In a pallet dispenser, a lifting carriage runs in two upright tracks. If it overruns downward, it lands on a rubber buffer at the foot of each track. This part holds one buffer.

Datum: buffer axis at the buffer's seat; x outward, y rearward, z up.

- Buffer: 40 mm across, 30 mm high, M10 stud 12 mm long pointing down.
- Track: steel channel 100 × 45 mm, wall 10, open toward the buffer. Its lower end is at z = 0, from x = 33 to 78 and y = −50 to 50.
- Frame post: flat steel face at y = −50, from x = 30 to 80.
- After the buffer has given 5 mm, a steel toe of the carriage lands at x = −10 to 10, y = 24 to 50.
- Load: 6 kN down, through buffer or toe. The carriage also rests here during service.
- Dry, dusty hall; 60 a year.

The load stands 33 mm inside the track, so the part is a short bracket. A flat plate under the track's end does the job: 98 × 100 × 15 mm, laser-cut from S235 and welded to track and post.

Its outer edge is flush with the track's back and its width equals the track's, which gives weld along the channel and along the post. The inner edge stops at x = −20, level with the buffer's rim. The toe lands on the same plate, so rubber and steel stop share one height.

At the track's edge, 6 kN × 33 mm = 198 N m acts on 100 × 15² / 6 = 3,750 mm³, or 53 MPa. The 15 mm also takes the whole 12 mm stud in a tapped M10 hole, so no nut is needed below. That thread is masked when the welded frame is powder-coated.

The model, in OpenSCAD:

```openscad
// Buffer shelf.

$fn = 96;

FOOT_T = 15;
BRACE_T = 20;
BRACE_X = 955;
TRACK_W = 100;
TRACK_X = 1023;
BUFFER_X = BRACE_X - BRACE_T / 2;
eps = 0.01;

difference() {
    translate([-20, -TRACK_W / 2, -FOOT_T])
        cube([TRACK_X - BUFFER_X + 20, TRACK_W, FOOT_T]);
    translate([0, 0, -FOOT_T - eps])
        cylinder(d = 10, h = FOOT_T + 2 * eps);
}
```
